- An air-bearing pad pivots on the 8 mm ball of a stud. This part keeps the pad on the ball while the slide is off its guide, and must not hinder the pad in service.
- Datum: the stud's axis and the pad's flat back.
- Stud: behind the ball is a groove with a floor of 5.5 mm diameter. It reaches from at least 0.3 mm below the pad's back to at least 1.3 mm above it.
- Pad: an M3 thread 12 mm from the axis. The smallest pad has a radius of 18 mm. A bore of 16.2 mm surrounds the ball, whose seat lies loose in it and has a diameter of 16 mm.
- A mounting plate lies 4 mm above the pad's back.
- Load: the heaviest pad hangs with 10 N.
- The pad tilts by less than 1°.
- Quantity: 540 a year.

The part has to enter a narrow groove from the side, so it is a flat fork: 21.5 × 12 mm, laser-cut from hard 301 strip and tumbled to take off the burrs.

The open slot is 5.9 mm wide. Round the 5.5 mm groove floor that leaves 0.2 mm all round if the fork is centred, while the 8 mm ball can't pass. That gap is too small. While the pad hangs, the ball and its seat can slide 0.2 mm from one side of the bore to the other. The fork lies less than 3 mm from the ball's centre, where a tilt of 1° moves it by another 0.05 mm. So the fork as drawn can touch the stud and hinder the pad, and the slot must become 6.5 mm wide. Even with the fork hard against one side of the groove floor, the slot's other edge then lies 3.75 mm from the axis, and still holds the ball.

The screw alone doesn't centre the fork: in its 3.4 mm hole the fork can shift by 0.2 mm, and it can turn about the screw. So a strip of 0.3 mm plastic shim is bent round the groove floor while the screw is tightened, and then drawn out. In the wider slot that leaves at least 0.3 mm all round, of which seat and tilt take 0.25 mm. At 0.76 mm thick, the fork lies between the groove's sides with play above and below.

One M3 screw holds the tail. A hanging pad bends the strip at that hole with 10 N × 12 mm over 8.6 × 0.76² / 6 mm³, about 145 MPa, which hard spring strip bears easily. The tail ends 15 mm from the axis, inside the smallest pad's edge. With a low button head the stack stays under the 4 mm available.

The part in build123d (millimetres):

```python
"""Pad keeper. A fork on the pad's back that lies loose in the groove behind the ball: the pad tilts and springs, but stays on its stud."""

import math
from build123d import *

HANGING = (Align.CENTER, Align.CENTER, Align.MAX)


def sunk(places, depth):
    return [p * Pos(0, 0, -depth) for p in places]


CLEAR = {3: 3.4, 4: 4.5, 5: 5.5, 6: 6.6, 8: 9, 10: 11, 12: 13.5}
COUNTERBORE = {3: 6.5, 6: 11, 8: 15, 12: 20}
SPRING_T = 0.76
KEEPER_X, KEEPER_W, KEEPER_SLOT, KEEPER_SCREW = (-15, 6.5), 12, 5.9, Pos(-12, 0, SPRING_T)


def drill(d, depth, places):
    with Locations(*places):
        Cylinder(d / 2, depth, align=HANGING, mode=Mode.SUBTRACT)


def slot(width, slide, places, depth):
    with BuildSketch(*[Plane(p) for p in places]) as sketch:
        SlotCenterToCenter(slide, width)
    extrude(sketch.sketch, -depth, mode=Mode.SUBTRACT)


def clear(m, grip, places, counterbore=0, series=CLEAR):
    """Clearance holes under screw heads, with a counterbore above the head's seat."""
    drill(series[m], grip + 0.4, sunk(places, -0.2))
    if counterbore:
        drill(COUNTERBORE[m], counterbore, sunk(places, -counterbore))


def path(points, radii):
    """The edges of a line through points whose inner corners are rounded."""
    points, edges = [Vector(*p) for p in points], []
    last = points[0]
    for before, corner, after, r in zip(points, points[1:], points[2:], radii):
        a, b = (before - corner).normalized(), (after - corner).normalized()
        half = math.radians(a.get_angle(b)) / 2
        start, stop = corner + a * (r / math.tan(half)), corner + b * (r / math.tan(half))
        if (start - last).length > 1e-6:
            edges.append(Edge.make_line(last, start))
        if r:
            edges.append(Edge.make_three_point_arc(start, corner + (a + b).normalized() * (r / math.sin(half) - r), stop))
        last = stop
    return edges + ([Edge.make_line(last, points[-1])] if (points[-1] - last).length > 1e-6 else [])


def outline(points, radii, plane=Plane.XY):
    """A closed face through points, with a radius at each of them."""
    start = (Vector(*points[0]) + Vector(*points[-1])) / 2
    face = Face(Wire(path([tuple(start), *points, tuple(start)], radii)))
    return plane * (face if face.normal_at().Z > 0 else -face)


def box(xs, ys, r=0, plane=Plane.XY):
    return outline([(xs[0], ys[0]), (xs[1], ys[0]), (xs[1], ys[1]), (xs[0], ys[1])], [r] * 4, plane)


def both(half):
    return -half, half


with BuildPart() as part:
    extrude(box(KEEPER_X, both(KEEPER_W / 2), 1.5), SPRING_T)
    slot(KEEPER_SLOT, KEEPER_W, [Pos(KEEPER_W / 2, 0, SPRING_T)], SPRING_T)
    clear(3, SPRING_T, [KEEPER_SCREW])

result = part.part
```
